The cup at the bottom of a prosthetic thigh socket is left open in front, where the end of the thigh bone presses. This piece closes the opening, but must give way more than the cup does. Heights are from the cup's underside. The opening is 26 mm wide at 22 mm and 41 mm wide at the rim, 55 mm up. Round it the cup is a 4 mm wall of glass-filled nylon. At heights of 14, 24, 34 and 48 mm its front lies 71, 82, 89 and 92 mm ahead of the leg's axis, and its half width is 37, 47, 57 and 63 mm. When the knee brakes, the stump presses forward with about 500 N, spread by a silicone liner to 0.11 MPa. Sweat and knocks are normal. Both legs use the same piece, 2,000 a year.

The plate has to be softer than its frame, so it is moulded in PA6 without glass and only 2.1 mm thick. Taken as a flat strip that the rivets hold 55 mm apart, and pressed over the opening's widest 41 mm, it would see 0.11 × 20.5 × (27.5 − 10.25) = 38.9 N mm per mm of height, over 2.1²/6, or 53 MPa. Wet PA6 yields at about 40 MPa, so a flat plate would not do. The real one bows forward by 5 mm between the rivets, and carries the load mostly as a pull: 38.9/5 = 8 N per mm of height, or 4 MPa. Over the opening's 33 mm of height that draws sideways on each side's rivets with at most 8 × 33 = 264 N. The middle of that height is level with the top rivet, which may have to take nearly all of it. The nylon round its hole is 2.5 mm thick with the raised flat, and sees at most 264/(3 × 2.5) = 35 MPa, which is still under its yield.

Its back follows the cup's outside with 0.1 mm to spare. The stump pushes it away from the cup, so six 3 mm rivets take the load, at most 500/6 = 83 N each outward, besides the sideways pull. Three stand on each side, at heights of 13, 29 and 38 mm. The upper four stand about 9 mm clear of the opening's edge, so the cup keeps a sound rim there. Each rivet head sits on a small flat raised 0.4 mm, because a round head would rock on the curved face. The outer edge has 1.5° of draft. Two wings rise beside the opening to about 65 mm.

The part in CadQuery (millimetres):

```python
"""Front plate."""

import math
import cadquery as cq

BOND = 0.1
CUP = [
    (0, -25, 25, -36, 25, 3.5, 4, -5),
    (6, -31, 31, -56, 26, 3, 3.5, -14),
    (14, -37, 37, -71, 27.5, 2.6, 3, -23),
    (24, -47, 47, -82, 29.5, 2.4, 2.6, -28),
    (34, -57, 57, -89, 31.5, 2.2, 2.3, -30),
    (48, -63, 63, -92, 34.5, 2.1, 2.1, -30),
    (70, -65, 65, -93.5, 38, 2.1, 2.1, -28),
]
FRONT_PLATE = [(23, 0), (38, 42, 25), (54, 55, 8), (56, 68, 3), (34, 57, 50)]  # x, z of one half, from the foot to the wing
FRONT_PLATE_T, FRONT_PLATE_BACK, PLATE_RIVETS, PLATE_GRIP, RIVET_LAND = 2.2, -53, [(13, 27), (29, 28), (38, 27)], 7, 0.4  # z, degrees from the front
RIVET_D = 3
RIVET_HOLE_D = 3.2
DRAFT = 1.5


def sin(degrees):
    return math.sin(math.radians(degrees))


def cos(degrees):
    return math.cos(math.radians(degrees))


def outline(points):
    """A closed wire through points (u, v); a third number rounds that corner."""
    face = cq.Face.makeFromWires(cq.Wire.makePolygon([cq.Vector(*p[:2], 0) for p in points], close=True))
    for corner in points:
        if len(corner) == 3:
            at = cq.Vector(*corner[:2], 0)
            vertex = min(face.Vertices(), key=lambda v: (v.Center() - at).Length)
            face = face.fillet2D(corner[2], [vertex])
    return face.outerWire()


def even(rows, count=22):
    """Rows at even steps, on curves that pass through the given ones without overshooting."""
    steps = [math.hypot(b[0] - a[0], max(abs(v - u) for u, v in zip(a[1:5], b[1:5]))) for a, b in zip(rows, rows[1:])]
    rates = [[(v - u) / h for u, v in zip(a, b)] for a, b, h in zip(rows, rows[1:], steps)]
    slopes = [rates[0], *([2 * p * q / (p + q) if p * q > 0 else 0 for p, q in zip(a, b)] for a, b in zip(rates, rates[1:])), rates[-1]]
    out = []
    for i in range(count):
        s, k = i * sum(steps) / (count - 1), 0
        while k < len(steps) - 1 and s > steps[k]:
            s, k = s - steps[k], k + 1
        t, h = s / steps[k], steps[k]
        out.append([(1 + 2 * t) * (1 - t) ** 2 * a + t * (1 - t) ** 2 * h * p + t * t * (3 - 2 * t) * b + t * t * (t - 1) * h * q
                    for a, b, p, q in zip(rows[k], rows[k + 1], slopes[k], slopes[k + 1])])
    return out


def grown(rows, out):
    """The rows of a surface that lies so much further out."""
    near = [(rows[max(k - 1, 0)], rows[min(k + 1, len(rows) - 1)]) for k in range(len(rows))]
    return [(row[0], *(row[i] + out * (-1) ** i * math.hypot(1, (b[i] - a[i]) / (b[0] - a[0])) for i in range(1, 5)), *row[5:])
            for row, (a, b) in zip(rows, near)]


def on_row(row, angle):
    """The point of a row at an angle from the front toward +x."""
    z, x0, x1, y0, y1, front, back, widest = row
    s, c = sin(angle), cos(angle)
    power = front if c > 0 else back
    reach = (abs(s) ** power + abs(c) ** power) ** (-1 / power)
    return cq.Vector((x0 + x1) / 2 + (x1 - x0) / 2 * reach * s, widest - c * reach * (widest - y0 if c > 0 else y1 - widest), z)


RING_ANGLES = [185 + 10 * k for k in range(36)]


def ring(points):
    return cq.Wire.assembleEdges([cq.Edge.makeSpline(points, periodic=True, parameters=list(range(len(points) + 1)))])


def body(rows, out=0):
    """A smooth solid along z through the rows, grown by out."""
    return cq.Solid.makeLoft([ring([on_row(row, a) for a in RING_ANGLES]) for row in grown(even(rows), out)])


def spot(rows, z, angle):
    """A point on a sculpted body."""
    rows = even(rows)
    a, b = next((a, b) for a, b in zip(rows, rows[1:]) if b[0] >= z)
    t = (z - a[0]) / (b[0] - a[0])
    return on_row([u + (v - u) * t for u, v in zip(a, b)], angle)


def wall(rows, z, angle, out=0):
    """The plane that touches a sculpted body there: y runs up its wall and z outward."""
    along = (spot(rows, z + 3, angle) - spot(rows, z - 3, angle)).normalized()
    normal = (spot(rows, z, angle + 3) - spot(rows, z, angle - 3)).cross(along).normalized()
    return cq.Plane(spot(rows, z, angle) + normal * out, along.cross(normal), normal)


PLATE_RIVET_SEATS = [wall(CUP, z, k * angle, FRONT_PLATE_T + RIVET_LAND) for k in (1, -1) for z, angle in PLATE_RIVETS]


def drafted(wire, height):
    """A solid on a wire in x and y that narrows by the draft as it rises."""
    top = wire.offset2D(-height * math.tan(math.radians(DRAFT)), "intersection")[0]
    return cq.Solid.makeLoft([wire, top.moved(cq.Location(cq.Vector(0, 0, height)))])


def front_plate_form():
    edge = outline([*FRONT_PLATE, *[(-x, *rest) for x, *rest in reversed(FRONT_PLATE)]])
    front = cq.Location(cq.Plane.named("XZ", origin=(0, -40, 0)))
    form = cq.Workplane(obj=body(CUP, FRONT_PLATE_T)).intersect(cq.Workplane(obj=drafted(edge, 60).moved(front)))
    for seat in PLATE_RIVET_SEATS:
        cone = cq.Solid.makeCone(2 * RIVET_D, RIVET_D, 1.5, seat.origin - seat.zDir * 1.5, seat.zDir)
        form = form.union(cq.Workplane(obj=cone))
    return form


def front_plate_room():
    behind = cq.Workplane("XY").box(200, 100, 200, centered=(True, False, True)).translate((0, FRONT_PLATE_BACK, 0))
    return cq.Workplane(obj=body(CUP, BOND)).union(behind)


plate = front_plate_form().cut(front_plate_room())
for seat in PLATE_RIVET_SEATS:
    plate = plate.cut(cq.Workplane(seat).circle(RIVET_HOLE_D / 2).extrude(-PLATE_GRIP))

result = plate
```
